On a toy truck a wide arm swings up out of the front of the chassis. This piece closes the chassis round the arm's foot and covers the hinge. We need 50,000 a year. Positions in mm: x across, y toward the tail, z above the ground.

- It sits on a housing whose top is at z = 71, 85 wide, from y = 5 to 59. The housing takes 2.2 mm tapping screws at (±38, 16) and (±35, 49.5).
- Two hinge tubes, 11 in diameter, lie across at y = 40, z = 71, from x = ±26 outward; half of each stands above the housing.
- The arm's foot is 50 wide and reaches 19 ahead of that axis. It swings from upright to 80 degrees backward.
- From 22 along the arm, measured from the axis, the arm is 80 wide or more. Clear it in every position.
- Children touch it: no sharp edges or standing screw heads.

It is a visible cover with little load, so a thin ABS moulding with a 1.8 mm skin does the job.

The plan is a U, open toward the tail. Its slot is 52 mm wide, which leaves 1 mm on each side of the foot, and begins at y = 20, 1 mm ahead of it.

The arm's wide part limits the height. I raise a pad on each side to z = 84. Its rear top corner is then under 21 mm from the hinge axis, so the wide part, which starts at 22 mm, sweeps past.

Half-round cuts of 11.1 mm fit over the hinge tubes. The four screws stand in hollow posts that sink their heads below the pads. The outer upper edges are rounded or chamfered, and the walls taper for a straight pull from the mould.

Children also touch the slot. Left square, its upper edges and the corners where it runs out at the rear would be sharp, so they have a radius of 0.5 mm. The slot's front corners are rounded to 1 mm in plan, and the edge's radius runs on round them. The pads stand 1 mm back from the slot, so that their chamfer goes all round.

The two front screws stand at x = ±37, 1 mm inward of the holes that the housing has now. At ±38 the chamfer would leave a rim only 0.13 mm wide beside the hole, a thin edge of about 46 degrees, and the post would stand up to 0.3 mm out of the pad's side. At ±37 the rim is 1.1 mm wide and the post stays inside the pad. I ask the housing's designer to move its two front holes, with their bosses, 1 mm inward to (±37, 16); this part fits only when they have moved.

The part in CadQuery (millimetres):

```python
"""Deck."""

import cadquery as cq

SKIN = 1.8
DRAFT, PIN_DRAFT = 1, 0.6
SMALL_SCREW = 2.2
WELL_FLOOR = 1.6  # the screw's head bears on a floor of WELL_FLOOR
HALF = 42.5
DECK_FRONT, DECK_REAR, BAR_TOP, PAD_TOP, FOOT_GAP = 5, 59, 80, 84, 26
DECK_SCREWS = [(-37, 16), (37, 16), (-35, 49.5), (35, 49.5)]  # the front two need the housing's holes moved inward from 38 to 37: the pad then keeps a rim beside them
HINGE = (40, 71)
HINGE_TUBE_D = 11


def pad(x0, x1, y0, y1, r, z0, z1, draft=DRAFT):
    """A rounded block that has its full size at z0 and tapers toward z1."""
    profile = cq.Sketch().rect(abs(x1 - x0), abs(y1 - y0)).vertices().fillet(r)
    return (
        cq.Workplane("XY", origin=((x0 + x1) / 2, (y0 + y1) / 2, z0))
        .placeSketch(profile)
        .extrude(z1 - z0, taper=draft)
    )


def pegs(points, d, z0, z1, draft=0):
    """Round pegs, d across at z0, that taper toward z1."""
    return (
        cq.Workplane("XY", origin=(0, 0, z0))
        .pushPoints(points)
        .circle(d / 2)
        .extrude(z1 - z0, taper=draft)
    )


def wells(body, points, face, seam, screw):
    """Hollow posts from an outer face to the seam: a floor, and the screw's head sunk behind it."""
    return (
        body.union(pegs(points, 2 * screw + 3.2, seam, face - 1, -PIN_DRAFT))
        .cut(pegs(points, 2 * screw + 0.6, seam + WELL_FLOOR, face + 2, -PIN_DRAFT))
        .cut(pegs(points, screw + 0.3, seam, face))
    )


def deck_body(w):
    z = HINGE[1]
    body = pad(-HALF + w, HALF - w, DECK_FRONT + w, DECK_REAR - w, 3 - w, z, BAR_TOP - w, 2)
    if not w:
        body = body.faces(">Z").edges().fillet(2)
    body = body.cut(pad(-FOOT_GAP - w, FOOT_GAP + w, 20 - w, DECK_REAR + 5, 1 + w, z, PAD_TOP + 1, -DRAFT))
    if not w:  # the slot's upper edge; the radius runs on down the corners at the rear
        slot_edge = cq.selectors.BoxSelector(
            (-FOOT_GAP - 1, 19, BAR_TOP - 0.1), (FOOT_GAP + 1, DECK_REAR, BAR_TOP + 0.1)
        )
        body = body.edges(slot_edge).fillet(0.5)
    for s in (-1, 1):
        # 1 mm back from the slot, so that its chamfer goes all round
        block = pad(
            s * (FOOT_GAP + 1 + w), s * (HALF - 0.5 - w),
            DECK_FRONT + 4 + w, DECK_REAR - 2.5 - w,
            3.5 - w, BAR_TOP - 2.5 - w, PAD_TOP - w, 4,
        )
        if not w:
            block = block.faces(">Z").edges().chamfer(0.8)
        body = body.union(block)
    return body


deck = deck_body(0).cut(deck_body(SKIN))
for s in (-1, 1):
    deck = deck.cut(pad(s * 29.5, s * 37.5, 22, 43, 2.5, PAD_TOP, PAD_TOP - 0.6, 10))
deck = wells(deck, DECK_SCREWS, PAD_TOP - 0.3, HINGE[1], SMALL_SCREW)
hinge_tube = (
    cq.Workplane("YZ", origin=(-HALF - 1, *HINGE))
    .circle((HINGE_TUBE_D + 0.1) / 2)
    .extrude(2 * HALF + 2)
)

result = deck.cut(hinge_tube)
```
